An upright of 40 x 40 mm profile carries an output chute on a training station. It needs a foot that students can move along the work surface without tools.

- The upright's lower end is flat, with an M8 thread 20 mm deep in its centre.
- The work surface is flat and has parallel 8 mm T-slots at 50 mm pitch, with M6 nuts in them.
- Our M6 hand screws have heads 18 mm across.
- Cables and tubes leave a free circle of 48 mm radius about the upright's axis.
- Someone may push the chute with 50 N, 152 mm above the work surface, from any side.
- The foot must lie flat on the surface. 150 a year.

A push can come from any side, so a round foot suits: its edge is equally far from the axis all round. At 88 mm across it stays within the free circle. The push makes 50 × 0.152 = 7.6 N m, which about the edge, 44 mm out, loads the two hand screws with 170 N together.

The foot is turned from 6061-T6 bar, 12 mm thick, then drilled in a jig and anodised. An M8 screw from below holds the upright. Its head disappears in a counterbore 15 mm wide and 8.5 mm deep, so the foot lies flat. The remaining 3.5 mm carries the head, and a 20 mm screw enters the upright by 16.5 mm.

Two 6.6 mm holes lie 32 mm to either side of the axis, so both hand screws use the same slot. Their 18 mm heads clear the upright's faces by 32 − 9 − 20 = 3 mm.

CAD program (CadQuery, mm):

```python
"""Mast foot."""

import cadquery as cq

CLEAR = {2.5: 2.9, 3: 3.4, 4: 4.5, 5: 5.5, 6: 6.6, 8: 9}
MAST_FOOT, MAST_FOOT_SCREWS = (88, 12), [(-32, 0), (32, 0)]


def make_mast_foot():
    r, t = MAST_FOOT[0] / 2, MAST_FOOT[1]
    return (
        cq.Workplane("XZ")
        .polyline([(7.5, 0), (r - 0.5, 0), (r, 0.5), (r, t - 1), (r - 1, t), (CLEAR[8] / 2, t), (CLEAR[8] / 2, 8.5), (7.5, 8.5)])
        .close()
        .revolve(360, (0, 0, 0), (0, 1, 0))
        .faces(">Z")
        .workplane(origin=(0, 0, t))
        .pushPoints(MAST_FOOT_SCREWS)
        .hole(CLEAR[6])
    )


result = make_mast_foot()
```
